Weld spatter falls on a connector block at a robot's elbow. The block and its plugs are sealed in themselves. The block and the frames that grip its cables stand 42 mm out from a flat pad, and the largest plug 43.5 mm; this cover keeps the spatter off and comes away for service, 400 a year. From the centre of four posts, which stand on 84 mm across and 115 mm up and end 45 mm above the pad with M4 threads, the contents reach 40 mm forward, 49 mm back, 53 mm up and 66 mm down. Cables leave downward within 35 mm either side of the centre and backward between 19 and 44 mm above it, all less than 37 mm from the pad.

Only spatter has to be kept off, so an open tray is enough and needs no seal. It is 1.5 mm DC01 steel, which hot droplets don't melt through as they would plastic, laser-cut in one piece, folded on four sides, tumbled and powder-coated.

The tray is 112 × 134 mm and 46 mm deep. Its floor rests on the posts, and its rim stops 0.5 mm short of the pad, so the four M4 screws clamp on the posts and not on the rim. A 72 mm notch in the lower wall and a 30 mm notch in the rear wall pass the cables with 1 mm or more to spare. Both are open at the rim, so the cover lifts off without unplugging anything. The folded corners stay open and need no welding.

The model, in build123d:

```python
"""Junction box. A tray that lies open side to the housing, with notches for the harness below and the leads behind.
The origin is the middle of the floor's outer face, 1.5 below the centre of the posts; x points backward, y down and z to the pad."""

import math
from typing import NamedTuple
from build123d import *

X, Y, Z = Vector(1, 0, 0), Vector(0, 1, 0), Vector(0, 0, 1)
CUT = Mode.SUBTRACT
PEDESTAL_H = 250
SHOULDER_X, SHOULDER_Z = -170, 480  # axis 2 from axis 1 and the base face
UPPER_ARM_L = 720
LEAN = 4
LIFT = -1
BASE = Pos(0, 0, PEDESTAL_H)
ARM = BASE * Pos(SHOULDER_X, 0, SHOULDER_Z) * Rot(0, LEAN, 0)
ELBOW = ARM * Pos(0, 0, UPPER_ARM_L) * Rot(0, LIFT, 0)
LEAD_IN = 0.8
REAM_UNDER = 0.2
GLAND = 1.4  # a 45 degree gland of so many cords squeezes its O-ring by 18% and is 80% full
FINE_PITCH = {20: 1.5}
PITCH = {3: 0.5, 4: 0.7, 5: 0.8, 6: 1, 8: 1.25, 10: 1.5, 12: 1.75, 16: 2, **FINE_PITCH}
TAP_DRILL = {3: 2.5, 4: 3.3, 5: 4.2, 6: 5, 8: 6.8, 10: 8.5, 12: 10.2, 16: 14, 20: 18.5}
CLEARANCE = {3: 3.4, 4: 4.5, 5: 5.5, 6: 6.6, 8: 9, 10: 11, 12: 13.5, 16: 17.5}
COUNTERBORE = {3: 6.5, 4: 8, 5: 10, 6: 11, 8: 15, 10: 18, 12: 20, 16: 32}


def along(way, x=0.0, y=0.0, z=0.0):
    """The place at x, y, z whose own z points that way."""
    return Plane((x, y, z), x_dir=Y if way.X else X, z_dir=way).location


def corners(at, wide, high):
    return [at * Pos(a * wide / 2, b * high / 2, 0) for a in (-1, 1) for b in (-1, 1)]


FLIP = Rot(180, 0, 0)


class Cut(NamedTuple):
    """A round cut from the mouth at, whose z points out of the metal. kind: drill, dimple (blind), tap, ream, spot (flat-bottomed),
    face, bore, groove (in a bore), seat (H7, with a lead-in), or gland (only the lead-in, of a seat that is bored from its other end). cored: the diameter that is open beforehand.
    through: a tap or reamer runs out. island: the diameter that a face leaves standing. cord: of an O-ring that a flange squeezes into a lead-in.
    edge: the chamfer that breaks its mouth."""
    name: str
    kind: str
    at: Location
    d: float
    depth: float
    cored: float = 0
    through: bool = False
    island: float = 0
    cord: float = 0
    edge: float = 0

    @property
    def lead_in(self):
        return GLAND * self.cord or self.edge or LEAD_IN


class Screws(NamedTuple):
    """A set of cap screws in a link's frame: seats lie under the heads, and the thread begins grip below them."""
    name: str
    size: int
    length: int
    grip: float
    frame: Location
    seats: list

    @property
    def copies(self):
        return [f"{self.name}-{k + 1}" for k in range(len(self.seats))]

    def clear(self, start=0.0, through=None):
        """Clearance holes, from start below the heads."""
        depth = self.grip - start if through is None else through
        return [Cut(self.name, "drill", s * Pos(0, 0, -start), CLEARANCE[self.size], depth) for s in self.seats]

    def sunk(self, depth, d=0.0):
        """Counterbores or spot faces for the heads."""
        return [Cut(self.name, "spot", s * Pos(0, 0, depth), d or COUNTERBORE[self.size], depth) for s in self.seats]

    def tapped(self, through=0.0):
        depth = through or math.ceil(self.length - self.grip + 2 * PITCH[self.size])
        return [Cut(self.name, "tap", s * Pos(0, 0, -self.grip), self.size, depth, through=bool(through)) for s in self.seats]


def seen_from(place, *cuts):
    return [c._replace(at=place.inverse() * c.at) for group in cuts for c in group]


def drill_depth(cut):
    """Taps and reamers in blind holes need drilled room under their tips."""
    return cut.depth + (0 if cut.through else 2 * PITCH[cut.d] if cut.kind == "tap" else 1 if cut.kind == "ream" else 0)


def spun(points, at=Location()):
    """The solid of an (r, z) outline about the z of at."""
    return Solid.revolve(Face(Wire.make_polygon([(r, 0, z) for r, z in points])), 360, Axis.Z).moved(at)


def cutter(cut):
    if cut.kind == "land":
        outline = Wire.make_polygon([(x, y, 0) for x, y in rect(cut.x0, cut.x1, cut.y0, cut.y1)])
        return Solid.extrude(Face(outline).fillet_2d(cut.r, outline.vertices()), Z * cut.depth).moved(cut.at)
    r, deep = cut.d / 2, -cut.depth
    if cut.kind in ("tap", "ream") and not cut.through:
        core, end = (TAP_DRILL[cut.d] if cut.kind == "tap" else cut.d - REAM_UNDER) / 2, -drill_depth(cut)
        return spun([(0, 0), (r, 0), (r, deep), (core, deep), (core, end), (0, end - core * math.tan(math.radians(20)))], cut.at)
    if cut.kind == "dimple":
        return spun([(0, 2), (r, 2), (r, deep), (0, deep - r * math.tan(math.radians(31)))], cut.at)
    if cut.kind == "seat":
        return spun([(0, 0), (r + cut.lead_in, 0), (r, -cut.lead_in), (r, deep), (0, deep)], cut.at)
    if cut.kind == "gland":
        return spun([(0, 0), (r + cut.lead_in, 0), (r - 1, -cut.lead_in - 1), (0, -cut.lead_in - 1)], cut.at)
    return spun(rect(cut.island / 2, r, deep, 0), cut.at)


def machine(cuts):
    """Takes faces, bores and holes out of the part in hand."""
    cuts = [*cuts, *[c._replace(kind="gland") for c in cuts if c.kind in ("drill", "spot") and c.edge]]
    for kinds in (("land",), ("face",), ("bore",), ("seat",), ("gland", "groove", "spot"), ("drill", "dimple", "tap", "ream")):
        if tools := [cutter(c) for c in cuts if c.kind in kinds]:
            add(tools, mode=CUT)


def slab(points, z0, z1, at=Location(), r=0.0, taper=0.0, mode=Mode.ADD):
    """Extrudes a polygon with corners of radius r from z0 to z1 of at."""
    with BuildSketch(Plane(at * Pos(0, 0, z0))) as outline:
        with BuildLine():
            Polyline(*points, close=True)
        make_face()
        if r:
            fillet(outline.vertices(), r)
    extrude(outline.sketch, amount=abs(z1 - z0), dir=Plane(at).z_dir * math.copysign(1, z1 - z0), taper=taper, mode=mode)


def rect(x0, x1, y0, y1):
    return [(x0, y0), (x1, y0), (x1, y1), (x0, y1)]


END = along(X)  # outlines in y and z; its own z is x


def flange(at, outline, t, r):
    """Folds a flange up square at the y axis of at. The flat lies at x < 0 from z = 0 to t; outline is (y, height above the bend)."""
    root = [y for y, high in outline if high == 0]
    with BuildSketch(Plane(at * Pos(0, max(root), 0) * Rot(90, 0, 0))) as bend:
        with Locations((0, t + r)):
            Circle(r + t)
            Circle(r, mode=CUT)
            Rectangle(r + t, r + t, align=(Align.MIN, Align.MAX), mode=Mode.INTERSECT)
    extrude(bend.sketch, amount=max(root) - min(root))
    slab(outline, r, r + t, at * Pos(0, 0, t + r) * END)


class Folded(NamedTuple):
    """A piece of sheet t thick: a floor, and flanges (place, outline) folded up at radius r."""
    floor: list
    flanges: list
    t: float
    r: float
    holes: list


JUNCTION_Y = -98
BOX_T, BOX_R, BOX_DEEP, JUNCTION_W, JUNCTION_H = 1.5, 1.5, 46.5, 112, 134
JUNCTION = along(Y, -159, JUNCTION_Y - BOX_DEEP, 147)  # the box's outer face; its own y points down
SPACERS = corners(JUNCTION * Pos(0, -1.5, BOX_DEEP) * FLIP, 84, 115)
JUNCTION_SCREWS = Screws("Junction box screw", 4, 8, BOX_T, ELBOW, [s * Pos(0, 0, BOX_DEEP) for s in SPACERS])
WALL_H, NOTCHES = BOX_DEEP - BOX_T - BOX_R - 0.5, [(-48, -18, 5), (-36, 36, 4)]  # behind and below: from, to, and the height of the floor


def box_wall(half, *notch):
    gap = [(notch[1], WALL_H), (notch[1], notch[2]), (notch[0], notch[2]), (notch[0], WALL_H)] if notch else []
    return [(-half, 0), (half, 0), (half, WALL_H), *gap, (-half, WALL_H)]


TRAY_W, TRAY_H = JUNCTION_W / 2 - BOX_T - BOX_R, JUNCTION_H / 2 - BOX_T - BOX_R
JUNCTION_BOX = Folded(rect(-TRAY_W, TRAY_W, -TRAY_H, TRAY_H), [
    (Pos(TRAY_W, 0, 0), box_wall(TRAY_H - 1, *NOTCHES[0])), (Rot(0, 0, 180) * Pos(TRAY_W, 0, 0), box_wall(TRAY_H - 1)),
    (Rot(0, 0, 90) * Pos(TRAY_H, 0, 0), box_wall(TRAY_W - 1, *NOTCHES[1])), (Rot(0, 0, 270) * Pos(TRAY_H, 0, 0), box_wall(TRAY_W - 1))], BOX_T, BOX_R, seen_from(JUNCTION, JUNCTION_SCREWS.clear()))
sheet = JUNCTION_BOX

with BuildPart() as piece:
    slab(sheet.floor, 0, sheet.t)
    for at, outline in sheet.flanges:
        flange(at, outline, sheet.t, sheet.r)
    machine(sheet.holes)

result = piece.part
```
